- Holds a small video transmitter upright at the tail of a drone, on the tray that slides out with the battery.
- Datum: midway between two M3 threads, 10 mm apart side by side, in a flat seat 19 mm wide that faces aft.
- Transmitter: 26 wide, 11 deep, 25 high, with fully rounded ends. Its centre is 10.5 mm aft of the seat, its bottom 7.5 mm below the threads.
- A plug enters it from below and an aerial screws on at the top; both ends stay free.
- Two finger tabs stand beside and below, their tops 5.1 mm under the threads. They move inward when pinched.
- In a 20 g knock, transmitter and aerial pull aft with 5 N.
- The transmitter is swapped by hand and warms up in use.
- 30 a year.

A unit with round ends can be gripped by its ends alone. Two jaws, 1.5 mm thick, wrap them with 0.1 mm play a side and leave the aft face open to the air. The mouth is 24.4 mm wide against the unit's 26, so each jaw springs out by 0.8 mm as it snaps in.

That bending decides how it is made: printed in PETG standing on end, so that the layers lie in the plane in which the jaws flex.

The holder is 18 mm high. It starts 4.5 mm below the threads, just above the finger tabs, and leaves the transmitter's top and bottom free.

Two screws go in from behind before the unit does. Their heads sink into the back, over 2 mm of plastic. A recess 0.9 mm deep runs up the back; with the play, that leaves 1 mm. Above the screws it takes a piece of foam tape, which helps the jaws against the 5 N.

CAD program (build123d, mm):

```python
"""Transmitter holder, drawn where it sits in the aircraft: x to the right, y forward, z up. The brief's datum is at (6, -78, 62.5)."""

from build123d import *

UP = (Align.CENTER, Align.CENTER, Align.MIN)
DOWN = (Align.CENTER, Align.CENTER, Align.MAX)
SIDES = (1, -1)  # right, left
M3_CLEAR = 3.4
M3_HEAD_ROOM = 6.4
TAPE = 1  # double-sided foam tape
SKIN = 1.6
BAY_END = 74
BATTERY = (45, 136, 24)
BUMPER_T, BUMPER_SQUEEZE = 12, 4  # foam pad ahead of the battery: its thickness, and how far the battery squeezes it
BATTERY_TAIL = BAY_END - BUMPER_T + BUMPER_SQUEEZE - BATTERY[1]
SLED_TAIL = BATTERY_TAIL - 8
JAW_Z, JAW_H, JAW_LIP = 58, 18, 0.8
HOLDER_W, HOLDER_SCREW_PITCH, HOLDER_SCREW_Z, HOLDER_GRIP = 19, 10, 62.5, 2
SMALL_TAPE = (14, TAPE, 10)
VTX_AT, VTX = (6, -88.5, 55), (26, 11, 25)
HOLDER_SEATS = [Location((VTX_AT[0] + side * HOLDER_SCREW_PITCH / 2, SLED_TAIL, HOLDER_SCREW_Z), (90, 0, 0)) for side in SIDES]

x, y = VTX_AT[:2]
jaw_back = y + VTX[1] / 2
with BuildPart() as holder:
    with BuildSketch(Plane.XY.offset(JAW_Z)):
        with Locations((x, y)):  # jaws
            SlotOverall(VTX[0] + 2 * SKIN, VTX[1] + 2 * SKIN)
        with Locations((x, SLED_TAIL)):  # back
            Rectangle(HOLDER_W, SLED_TAIL - y, align=(Align.CENTER, Align.MAX))
        with Locations((x, y)):
            SlotOverall(VTX[0] + 0.2, VTX[1] + 0.2, mode=Mode.SUBTRACT)
        with Locations((x, jaw_back)):  # recess for the tape
            Rectangle(SMALL_TAPE[0] + 0.6, 2 * TAPE, mode=Mode.SUBTRACT)
        with Locations((x, y - VTX[1] / 2)):
            Rectangle(VTX[0] - 2 * JAW_LIP, VTX[1], mode=Mode.SUBTRACT)
    extrude(amount=JAW_H)
    with Locations(*[seat * Pos(0, 0, HOLDER_GRIP) for seat in HOLDER_SEATS]):
        Cylinder(M3_CLEAR / 2, HOLDER_GRIP, align=DOWN, mode=Mode.SUBTRACT)
        Cylinder(M3_HEAD_ROOM / 2, 4, align=UP, mode=Mode.SUBTRACT)

result = holder.part
```
